- Links a robot's roll drive to its wrist fork, and turns ±180° with it.
- Datum: the tube's rear face, x = 0, on the roll axis; mm.
- Roll shaft: 70 across, enters 4 mm; bore 40; eight M6 threads on a 55 circle.
- Elbow nose behind: 141 across, ending at x = -2; a 5 mm zero slot runs out over the left edge of its end face, and the tube needs one to match.
- Wrist fork at x = 369: 116 across, spigot 68 × 4, four M6 screws on an 84 circle, 6 mm dowel 44 above the axis.
- A 10 mm harness runs along the axis. A fitter must clip it inside near x = 289, by an M5 screw, with fork and shaft in place.
- Hirers fix cable guides on the right: four M8 at x = 274 and 337, 11 above and below the axis.
- Load: 300 N by hand, 1,280 ahead of the datum, any direction.
- Every kilogram loads the elbow drive.
- 400 a year, in spatter and dust.

The ends differ, 141 and 116 mm, so the tube is a cone. An A356 sand casting on a through core gives cone, inner flanges and hatch pad in one light piece, and a pattern suits 400 a year.

The hand load makes 300 N × 1.28 m = 384 N m at the root. On about 80,000 mm³ that is 5 MPa, and it stays under 10 beside the window in the tube's side, so strength does not set the wall. It is 6 mm, for casting and stiffness.

Both ends have inward flanges, which keep the outside smooth. The rear one is 12 mm thick under the screw heads. The front mouth is bored to 68 mm, so that a straight key and the washers of the rear screws, on their 55 mm circle, pass through it. The front flange is 19 mm thick and tapped right through.

An 84 × 42 mm window on the left opens onto a milled land for the harness clip. Its raised, faced rim takes a lid on two M4 screws.

CAD program (CadQuery, mm):

```python
"""Forearm tube. Here x counts from a point on the roll axis 301 mm behind the tube's rear face; y points left and z up."""

import math
import cadquery as cq

PITCH = {4: 0.7, 5: 0.8, 6: 1, 8: 1.25}  # ISO 261
CLEARANCE = {6: 6.6}  # ISO 273
ZERO = 5  # each joint has a slot or a hole of this size in both its links; a gauge enters both when the axis stands at zero
STOCK = 3  # on the machined faces of castings
LEAD_IN = 0.5
CLIP_SCREW = 5
WAYS = {
    "+X": ((0, 1, 0), (1, 0, 0)), "-X": ((0, -1, 0), (-1, 0, 0)),
    "+Y": ((1, 0, 0), (0, 1, 0)), "-Y": ((1, 0, 0), (0, -1, 0)),
}


def facing(way, x=0, y=0, z=0):
    """The plane through a point that looks along an axis."""
    return cq.Plane((x, y, z), *WAYS[way])


def polar(radius, angle):
    return radius * math.cos(math.radians(angle)), radius * math.sin(math.radians(angle))


def circle_of(count, diameter, start=0):
    return [polar(diameter / 2, start + 360 * k / count) for k in range(count)]


def turned(points):
    """Revolves an outline of (diameter, x) about the roll axis."""
    outline = [(x, d / 2) for d, x in points]
    return cq.Workplane("XY").polyline(outline).close().revolve(360, (0, 0, 0), (1, 0, 0))


def holes(at, spots, d, depth, kind="drill"):
    """Like holes that go in at a face. kind: drill, ream, tap (blind) or nut (tapped through)."""
    tool = cq.Workplane(at).pushPoints(spots).circle(d / 2).extrude(-depth)
    if kind == "tap":
        drilled = depth + 3 * PITCH[d]
        tool = tool.union(cq.Workplane(at).pushPoints(spots).circle((d - PITCH[d]) / 2).extrude(-drilled))
    return tool


def seat(at, d, depth, lead_in=LEAD_IN):
    """A round machined seat that goes in at a face, with a lead-in."""
    x, out = at.origin.x, at.zDir.x
    mouth = [(d, x - out * lead_in), (d + 2 * lead_in, x)] if lead_in else [(d, x)]
    return turned([(0, x), (0, x - out * depth), (d, x - out * depth), *mouth])


def block(at, width, height, radius, z0, z1):
    """A block with round corners, from one height to another along the plane's normal."""
    return cq.Workplane(at).workplane(offset=z0).rect(width, height).extrude(z1 - z0).edges("|Y").fillet(radius)


def face_off(at, d, stock=3 * STOCK):
    """Takes the casting's stock off a face."""
    return cq.Workplane(at).circle(d / 2).extrude(stock)


NOSE_END = 299
ROLL_JOURNAL = 70
TUBE_START, TUBE_END, TUBE_ROOT, TUBE_TIP, TUBE_WALL = NOSE_END + 2, 670, 141, 116, 6
TUBE_REAR, TUBE_FRONT = facing("-X", TUBE_START), facing("+X", TUBE_END)
PILOT_DEPTH = 4
TUBE_PILOT = seat(TUBE_REAR, ROLL_JOURNAL, PILOT_DEPTH)
PILOT_FLOOR = facing("-X", TUBE_START + PILOT_DEPTH)
TUBE_FLANGE = TUBE_START + 16  # under the screw heads
TUBE_SCREWS = circle_of(8, 55, 22.5)
TUBE_HOLES = holes(PILOT_FLOOR, TUBE_SCREWS, CLEARANCE[6], 14)
TUBE_THROAT = seat(PILOT_FLOOR, 40, 15)
TUBE_BACK_FACE = seat(facing("+X", TUBE_FLANGE + 4), 68, 4, 0)
TUBE_MOUTH = seat(TUBE_FRONT, 68, 21)
FORK_SCREWS = circle_of(4, 84, 45)
TUBE_THREADS = holes(TUBE_FRONT, FORK_SCREWS, 6, 21, "nut")
TUBE_DOWEL = holes(TUBE_FRONT, [(0, 44)], 6, 8, "ream")
TUBE_EYES = holes(facing("-Y", y=-62), [(x, z) for x in (575, 638) for z in (-11, 11)], 8, 14, "tap")  # for the user's cable guides
# A zero mark that runs out over the edge of a round face.
TUBE_ZERO = (
    cq.Workplane(cq.Plane((TUBE_START, 62, 0), (0, 1, 0), (-1, 0, 0)))
    .workplane(offset=-2)
    .center(10 / 2, 0)
    .slot2D(10 + ZERO, ZERO)
    .extrude(2 + 2)
)
HATCH_X = 595
HATCH_FACE, HATCH, HATCH_WINDOW = facing("+Y", HATCH_X, 63), (116, 56), (84, 42)  # the way to the wrist harness's clip
HATCH_THREADS = holes(HATCH_FACE, [(-50, 0), (50, 0)], 4, 12, "nut")
TUBE_LAND = block(facing("+Y", HATCH_X, -37), 72, 36, 10.5, -3, 0)
TUBE_CLIP_THREAD = holes(facing("+Y", HATCH_X, -37 - 3), [(-5, 7)], CLIP_SCREW, 11, "tap")


def forearm_tube_casting():
    tube = turned([(0, TUBE_START - STOCK), (TUBE_ROOT, TUBE_START - STOCK), (TUBE_TIP, TUBE_END + STOCK), (0, TUBE_END + STOCK)])
    return tube.union(block(HATCH_FACE, *HATCH, 14, -14, 2))


def forearm_tube_room():
    """Inner flanges at both ends."""
    root, tip, floor, roof = TUBE_ROOT - 2 * TUBE_WALL - 2, TUBE_TIP - 2 * TUBE_WALL + 2, TUBE_FLANGE + 1.5, TUBE_END - 19
    room = turned([(0, TUBE_START - STOCK - 1), (35, TUBE_START - STOCK - 1), (35, floor), (root - 16, floor), (root, floor + 10),
                   (tip, roof - 8), (tip - 10, roof), (63, roof), (63, TUBE_END + STOCK + 1), (0, TUBE_END + STOCK + 1)])
    return (
        room
        .cut(block(facing("-Y", 610), 110, 42, 6, 38, 70))
        .union(block(HATCH_FACE, *HATCH_WINDOW, 10, -20, STOCK))
    )


tube = (
    forearm_tube_casting()
    .cut(forearm_tube_room())
    .cut(face_off(TUBE_REAR, 150))
    .cut(face_off(TUBE_FRONT, 150))
    .cut(face_off(HATCH_FACE, 130))
)
for feature in (TUBE_PILOT, TUBE_THROAT, TUBE_BACK_FACE, TUBE_HOLES, TUBE_MOUTH, TUBE_THREADS, TUBE_DOWEL, TUBE_EYES,
                TUBE_ZERO, HATCH_THREADS, TUBE_LAND, TUBE_CLIP_THREAD):
    tube = tube.cut(feature)

result = tube
```
